If a small survey boat fills with water, air tanks along its sides keep it up. This part is the inner, lengthwise wall of such a tank. 600 a year, two per boat.

- It stands upright between two cross walls 366.5 mm apart. Datum: the front cross wall, and the ground plane for heights.
- Below: a flat plastic floor, top face at 123.
- Above: the deck's underside, at 282 for the first 75 mm or so, then sloping down over about 50 mm to 243 and level to the rear. The deck is lowered on last, and its height varies a little.
- A screw-in vent, M12, goes 182.5 mm from the front at height 222. The tank is leak-tested through its hole.
- Swamped, water stands up to 130 mm above the floor on one side, with air on the other.
- All edges are sealed to ASA and ABS neighbours.

Water 130 mm deep presses with 1.3 kPa at the foot. Taking that over the full 157 mm height, a simply supported strip of 1.5 mm sheet sees 0.75 x 0.0013 x (157 / 1.5)² = 11 MPa. ABS stands several times that. The wall will bow by several millimetres, so a test has to show that the elastic sealant round it stays tight.

So it is a flat piece of 1.5 mm ABS, cut to the stepped outline. The same piece serves both sides of the boat, since it has no front or back face.

The foot sits 0.1 mm off the floor. The top stays 1.5 mm below the deck, so that a low deck cannot land on the wall and sealant fills what is left. Each end stops 0.5 mm short of its cross wall, which makes the wall 365.5 mm long: at the full 366.5 mm between them, one cut a little long would jam or bow. Sealant fills these gaps too. The vent's hole is placed from the front cross wall, so it lies 182 mm from the wall's own front end. The only opening is a 12.2 mm hole for the vent, with 13 mm of sheet above it for the vent's flange and nut.

CAD program (build123d, mm):

```python
"""Quarter wall. The front cross wall's face is at x = 97.5, and y is the height above the ground."""

from build123d import *

WALL = 2
SEAM_Z = 198
STERN_Y = 534
ROOF_Z = 121
LEDGE_Z, SHOULDER_Z, DECK_Z, BROW_Z, TOE_Z = (SEAM_Z + h for h in (47, 86, 106, 120, 14))
SHOULDER_Y = (-28, 70, 175, 225)
LEDGE_LINE = [(-500, TOE_Z, 0), (-450, TOE_Z, 30), (-345, LEDGE_Z, 150), *((y, z, 20) for y, z in zip(SHOULDER_Y, (LEDGE_Z, SHOULDER_Z, SHOULDER_Z, LEDGE_Z))), (560, LEDGE_Z, 0)]  # y, z, radius
GLAND_D = 12
GLAND_HOLE = GLAND_D + 0.2
RING_FLANGE = 192
BOND, DECK_BOND = 0.1, 1.5  # gaps under the wall and over it, which sealant fills
END_GAP = 0.5  # likewise at each end, so that a wall cut a little long still goes in
BULKHEAD_T = 1.5
BULKHEAD_Y = (RING_FLANGE + BULKHEAD_T) / 2  # middle of the front cross wall's thickness
TANK_Y = {"bow": -291, "stern": 464}
TANK_VENT_Y = 280
TANK_VENT_Z = SEAM_Z + 24


def rounded(points, radii):
    """A polygon with a radius of its own at each corner."""
    with BuildSketch() as outline:
        Polygon(*points, align=None)
        for point, radius in zip(points, radii):
            if radius:
                fillet(outline.vertices().sort_by_distance((*point, 0))[0], radius)
    return outline.face()


def quarter_outline():
    """From the front cross wall to the rear one, and from the floor to the deck, less the gaps all round: x runs aft, and y up."""
    fore, aft, foot = BULKHEAD_Y + BULKHEAD_T / 2 + END_GAP, TANK_Y["stern"] - END_GAP, ROOF_Z + WALL + BOND
    with BuildSketch() as outline:
        add(rounded([(0, 0), (STERN_Y, 0), *(p[:2] for p in LEDGE_LINE[:-4:-1]), (0, SHOULDER_Z)], [0, 0, *(p[2] for p in LEDGE_LINE[:-4:-1]), 0]))
        offset(amount=-WALL - DECK_BOND)
        with Locations((fore, foot)):
            Rectangle(aft - fore, DECK_Z, align=Align.MIN, mode=Mode.INTERSECT)
    return outline.face()


outline = quarter_outline()
vent = TANK_VENT_Y

with BuildPart() as wall:
    with BuildSketch():
        add(outline)
        with Locations((vent, TANK_VENT_Z)):
            Circle(GLAND_HOLE / 2, mode=Mode.SUBTRACT)
    extrude(amount=BULKHEAD_T)

result = wall.part
```
